A crank shaft in a toy's flapping drive needs something on its free end to stop it sliding out of its bearing.

- Shaft: steel, 1.5 mm in diameter. Its knurled tip stands 2.4 mm out of the bearing when the crank is pushed fully back.
- Bearing: a nylon boss with a 1.6 mm bore, about 3 mm across at its end face.
- Leave 0.4 mm of end play, set by the assembly itself, without a gauge.
- Turns with the shaft at 656 rpm and may rub on the boss.
- The crank it retains weighs under 1 g; allow 1 N for a hard landing.
- Fitted from behind in one push, and never removed.
- 50,000 a year.

The end play decides the shape. A plain ring could be pushed on too far and clamp the bearing. A cap with a blind bore can't: the bore is 2.0 mm deep and the shaft stands out 2.4 mm, so once the tip meets the floor, 0.4 mm is left at the boss.

The bore is 1.45 mm, 0.05 mm under the shaft, and the knurl does the holding against 1 N. A flared mouth guides the push. The floor is 0.8 mm thick to take the pressing force.

Outside it is a plain cylinder, 3.4 mm across, which covers the boss's end face and leaves nearly 1 mm of wall round the press fit. Acetal slides well on nylon, so it can rub without grease. It is injection moulded, with the bore on a core along the axis.

The model, in build123d:

```python
"""Collar. A cap that seats on the end of the crank's shaft."""

import math
from build123d import *

TIGHT = 0.05
FLOOR = 0.8  # of a blind hole: each pin is pressed down to it, which sets the end play
LEAD_IN, LEAD_IN_FLARE = 0.3, 0.2
LONG_PIN = (1.5, 15, 3.2, 0.6)
COLLAR_D, COLLAR_BORE = 3.4, 2
UP = (Align.CENTER, Align.CENTER, Align.MIN)


def hole(at, diameter, mouth, end):
    """A cored hole along Z, with a lead-in at its mouth."""
    r, way = diameter / 2, math.copysign(LEAD_IN, end - mouth)
    with BuildPart() as pin:
        with BuildSketch(Plane.XZ):
            Polygon((0, mouth), (r + LEAD_IN_FLARE, mouth), (r, mouth + way), (r, end), (0, end), align=None)
        revolve(axis=Axis.Z)
    return Pos(at) * pin.part


def collar_bore():
    return hole((0, 0), LONG_PIN[0] - TIGHT, 0, COLLAR_BORE)


with BuildPart() as collar:
    Cylinder(COLLAR_D / 2, COLLAR_BORE + FLOOR, align=UP)
    add(collar_bore(), mode=Mode.SUBTRACT)

result = collar.part
```
